- Elbow half of a door closer's forearm; its length is adjusted by a rod that slides inside it.
- All distances from the elbow pivot.
- Elbow: a steel eye with two flat legs, 4.3 mm apart, reaching from 8.4 to 22 mm. A 4 mm rivet crosses them at 16 mm, and the forearm tilts 3° either way on it.
- The pivot's flange is Ø18; stay clear of it.
- Far end: a threaded steel nose is butt welded on at 116 mm. Its joint face is 13 mm outside and 9 mm inside.
- The M8 rod comes through the nose and at the shortest setting reaches back to 37 mm.
- Load: 800 N along the forearm, push or pull.
- Visible, on entrance doors; 100,000 a year.

Stock 13 × 2 mm tube in S235 matches the nose and leaves a 9 mm bore for the rod. It is cut and its elbow end flattened and pierced, so no separate end fitting is needed. Paint follows the welding.

Flattened, the two walls make a tongue 4 mm thick and 19.3 mm wide, with 0.3 mm of play between the eye's legs. It starts at 10.5 mm, which leaves 1 mm to the pivot's flange at the full 3° of tilt, less the 0.1 mm that the tube can shift on its rivet, and still 3.4 mm of steel between the hole and the end. From 9.5 mm it would be 0.5 mm clear when level, but the full tilt would use that up, and the shift would then bring a corner against the flange. It runs to 22.5 mm, just past the legs.

The rivet hole is 4.2 mm. The rivet bears on the tongue with 800 / (4 × 4) = 50 MPa, and the section beside the hole, 57 mm² with its round edges, carries only 800 / 57 = 14 MPa.

From the tongue the tube swells back to round over 15.6 mm, ending at 38.1 mm. At 37 mm, where the rod's tip can reach, the hollow is already 8.4 mm high, so the rod still passes.

CAD program (FreeCAD, mm):

```python
"""Forearm tube."""

from math import pi

import FreeCAD as App
import Part
from FreeCAD import Vector

TUBE_D = 13
TUBE_WALL = 2
TUBE_END = 136
TUBE_NOSE_L = 15
TUBE_CONE = 5
TUBE_BORE, TUBE_SEAM = TUBE_D - 2 * TUBE_WALL, TUBE_END - TUBE_NOSE_L - TUBE_CONE
TUBE_FROM = 10.5  # clears the pivot's flange at full tilt
TONGUE_END = 22.5
RIVET_AT = 16
RIVET_HOLE = 4.2


def slot(x, wide, thick):
    """Slot outline across X, its length along Z."""
    y, z = thick / 2, (wide - thick) / 2
    return Part.Wire([
        Part.LineSegment(Vector(x, y, -z), Vector(x, y, z)).toShape(),
        Part.Arc(Vector(x, y, z), Vector(x, 0, wide / 2), Vector(x, -y, z)).toShape(),
        Part.LineSegment(Vector(x, -y, z), Vector(x, -y, -z)).toShape(),
        Part.Arc(Vector(x, -y, -z), Vector(x, 0, -wide / 2), Vector(x, y, -z)).toShape(),
    ])


def rod(d, start, end):
    """Cylinder along X, its seam on the +Y side."""
    cylinder = Part.makeCylinder(d / 2, end - start)
    cylinder.Placement = App.Placement(
        Vector(start, 0, 0), App.Rotation(Vector(1, 1, 1), 120)
    )
    return cylinder


def flattened(d, thick, wide, start, end):
    """Round stock along X with a pierced tongue at the pivot's end."""
    tongue = Part.Face(slot(start, wide, thick)).extrude(Vector(TONGUE_END - start, 0, 0))
    flare = Part.makeLoft(
        [slot(TONGUE_END, wide, thick), slot(TONGUE_END + 1.2 * d, d + 0.01, d)],
        True,
        True,
    )
    stock = rod(d, TONGUE_END + 1.2 * d, end)
    rivet = Part.makeCylinder(
        RIVET_HOLE / 2, 2 * d, Vector(RIVET_AT, -d, 0), Vector(0, 1, 0)
    )
    return tongue.fuse(flare).fuse(stock).cut(rivet)


round_from = TONGUE_END + 1.2 * TUBE_D
flare_bore = Part.makeLoft(
    [
        slot(TONGUE_END, pi * (TUBE_D - TUBE_WALL) / 2 - TUBE_WALL, 0.1),
        slot(round_from, TUBE_BORE + 0.01, TUBE_BORE),
    ],
    True,
    True,
)
bore = rod(TUBE_BORE, round_from, TUBE_SEAM)
tube = (
    flattened(TUBE_D, 2 * TUBE_WALL, pi * (TUBE_D - TUBE_WALL) / 2 + TUBE_WALL, TUBE_FROM, TUBE_SEAM)
    .cut(flare_bore)
    .cut(bore)
)

result = tube
Part.show(result)
```
